This pawl pushes a toothed wheel round to charge a breaker's spring. Each breaker has two, one driven by hand and one by motor: 6,000 a year.

Datum: the wheel's axis, with the driven tooth face at 0 degrees and the push counter-clockwise.

- Tooth faces are radial, from 30 to 34 mm radius. Those driven by hand are 15 degrees apart; the motor drives a single one.
- The pawl turns on an 8 mm pin at 46 mm radius, at -45 degrees. The pin has room for 7.5 mm of thickness.
- A pull spring, 6 mm outside, runs from a 3 mm peg pressed into the pawl to a post at 52 mm and -8 degrees. It holds the pawl in, and must stay within the pawl's thickness.
- For the motor, a fixed 6 mm pin at 66 mm radius must throw the pawl out as it passes.
- Push: up to 2,200 N. Greased, -40 to +40 °C.

One shape serves both drives; by hand, the tail for the throw-out pin simply idles.

The pin lies almost on the line of the push, so the tooth force hardly tries to turn the pawl out. The body has to step outward behind the tip to clear the next tooth, and that bends its neck. At 6.6 x 7 mm it sees 2,200 x 6.1 / 50 mm³ + 2,200 / 46 mm² = about 315 MPa. Mild steel would leave no margin, so I take 42CrMo4 with a hardened, ground tip.

The pawl is 7 mm thick. An ear 13 mm from the pin takes the spring's peg. It is milled down to 2.8 mm, so that peg and spring lie within the thickness. A tail reaches back 25 mm from the pivot to the throw-out pin.

The blank is laser-cut; milling then gives the exact profile and the step.

The part in FreeCAD (millimetres):

```python
"""Drive pawl. Drawn about the ratchet's centre, its tip on the x axis. Its ear is stepped down, so that the spring lies within its thickness."""

import math
import FreeCAD as App
import Part
from FreeCAD import Vector


def polar(radius, angle, centre=Vector(0, 0, 0)):
    return centre + Vector(radius * math.cos(math.radians(angle)), radius * math.sin(math.radians(angle)), 0)


def heading(a, b):
    return math.degrees(math.atan2(b.y - a.y, b.x - a.x))


PAWL_T = 7
RATCHET_ROOT = 30
PAWL_PIN = 8
PAWL_BOSS = 7.5
PAWL_LASH = 0.05
PEG_D = 3
PEG_SEAT = 2.8
DRIVE_PIVOT = polar(46, -45)
DRIVE_EAR = polar(13, -15, DRIVE_PIVOT)
DRIVE_TAIL = polar(22, -95, DRIVE_PIVOT)
EAR_R = 4.5


def uprights(shape, centre, radius=0):
    """The upright edges at a distance from a centre in plan."""
    middle = centre + Vector(0, 0, PAWL_T / 2)
    return [e for e in shape.Edges if abs(e.CenterOfMass.distanceToPoint(middle) - radius) < 1e-3]


def outline(*corners):
    """A polygonal plate; a corner (x, y, r) is rounded to r."""
    points = [Vector(c[0], c[1], 0) for c in corners]
    plate = Part.Face(Part.makePolygon(points + points[:1])).extrude(Vector(0, 0, PAWL_T))
    for point, corner in zip(points, corners):
        if len(corner) == 3:
            plate = plate.makeFillet(corner[2], uprights(plate, point))
    return plate


def web(end):
    """An arm from the pivot, round at its end."""
    length = DRIVE_PIVOT.distanceToPoint(end)
    a, b = Vector(0, -PEG_D, 0), Vector(length, -PEG_D, 0)
    c, d = Vector(length, PEG_D, 0), Vector(0, PEG_D, 0)
    wire = Part.Wire([
        Part.LineSegment(a, b).toShape(),
        Part.Arc(b, Vector(length + PEG_D, 0, 0), c).toShape(),
        Part.LineSegment(c, d).toShape(),
        Part.LineSegment(d, a).toShape(),
    ])
    arm = Part.Face(wire).extrude(Vector(0, 0, PAWL_T))
    arm.Placement = App.Placement(DRIVE_PIVOT, App.Rotation(Vector(0, 0, 1), heading(DRIVE_PIVOT, end)))
    return arm


lash = PAWL_LASH

x, y = DRIVE_PIVOT.x, DRIVE_PIVOT.y
part = outline((RATCHET_ROOT + 0.1, -lash, 0.6), (RATCHET_ROOT + 5, -11), (x - 6, y), (x + 6, y), (RATCHET_ROOT + 12, -8, 5),
               (RATCHET_ROOT + 7, -lash, 1))
boss = Part.makeCylinder(PAWL_BOSS, PAWL_T, DRIVE_PIVOT)
part = part.multiFuse([boss, web(DRIVE_EAR), web(DRIVE_TAIL)]).removeSplitter()

# Rounds the inside corners: the one behind the tip, and those around the boss
inside = uprights(part, Vector(RATCHET_ROOT + 5, -11, 0)) + uprights(part, DRIVE_PIVOT, PAWL_BOSS)
part = part.makeFillet(2.2, inside)

part = part.cut(Part.makeCylinder(PAWL_PIN / 2, PAWL_T, DRIVE_PIVOT))
part = part.cut(Part.makeCylinder(PEG_D / 2, PAWL_T, DRIVE_EAR))

step = Part.makeBox(2 * EAR_R, 3 * PEG_D, PAWL_T, Vector(-EAR_R, -1.5 * PEG_D, 0))
seat = App.Placement(DRIVE_EAR + Vector(0, 0, PEG_SEAT), App.Rotation(Vector(0, 0, 1), heading(DRIVE_PIVOT, DRIVE_EAR)))
part = part.cut(step.transformed(seat.toMatrix()))

result = part
Part.show(result)
```
